At each front corner of an engine stand's base, two upright plates hold a caster between them; this piece ties them so that they can't lean when the loaded stand (4,990 kg) is towed, with up to 6 kN sideways on one wheel. From the side rail's centreline, the plates' facing sides lie 110 mm inboard and 7 mm outboard; from the fork tube's front face, the nearest caster pin (24 mm) is 36 mm back, and 100 mm back a 100 x 50 mm tube on the rail's centreline begins, whose open end must be closed. That tube lies on the fork tube, 150 to 200 mm above the floor; the outer plate stands on it and steps down to 150 mm forward of 88 mm, while both plates' tops slope down aft, to 341 mm at the 100 mm station. It lives outdoors, and 80 are needed a year.

One plate can do both jobs, tying the corner plates and closing the tube, if it stands right against the tube's end. It is 12 mm S355, cut by laser, welded in and painted.

The lower 50 mm is 160 mm wide. It rests on the fork tube, covers the whole mouth of the small tube and passes under the outer plate's step. Above that the web narrows to 117 mm, to fit between the two plates.

Its top is at 340 mm, just under the plates' sloping edges, so it ties them over nearly their full height there. Its front face is 88 mm back, which leaves about 40 mm to the nearest caster pin.

Strength doesn't set the thickness: 6 kN over 117 x 12 mm is only 4 MPa in shear.

CAD program (CadQuery, mm):

```python
"""Forward web."""

import cadquery as cq

FORK = (350, 150, 6)
RAIL = (100, 200, 8)
PLATE = 12
RAIL_Y = 1042
RAIL_TOP = RAIL[1]
CORNER_Y = (1059, 922)
CORNER_T = 20
WEB_TOP = 340


def plate(thick, outline):
    return cq.Workplane("XZ").polyline(outline).close().extrude(thick / 2, both=True)


def make_forward_web():
    inner, outer = CORNER_Y[1] + CORNER_T / 2 - RAIL_Y, CORNER_Y[0] - CORNER_T / 2 - RAIL_Y
    return plate(PLATE, [(inner, FORK[1]), (RAIL[0] / 2, FORK[1]), (RAIL[0] / 2, RAIL_TOP), (outer, RAIL_TOP),
                         (outer, WEB_TOP), (inner, WEB_TOP)])


result = make_forward_web()
```
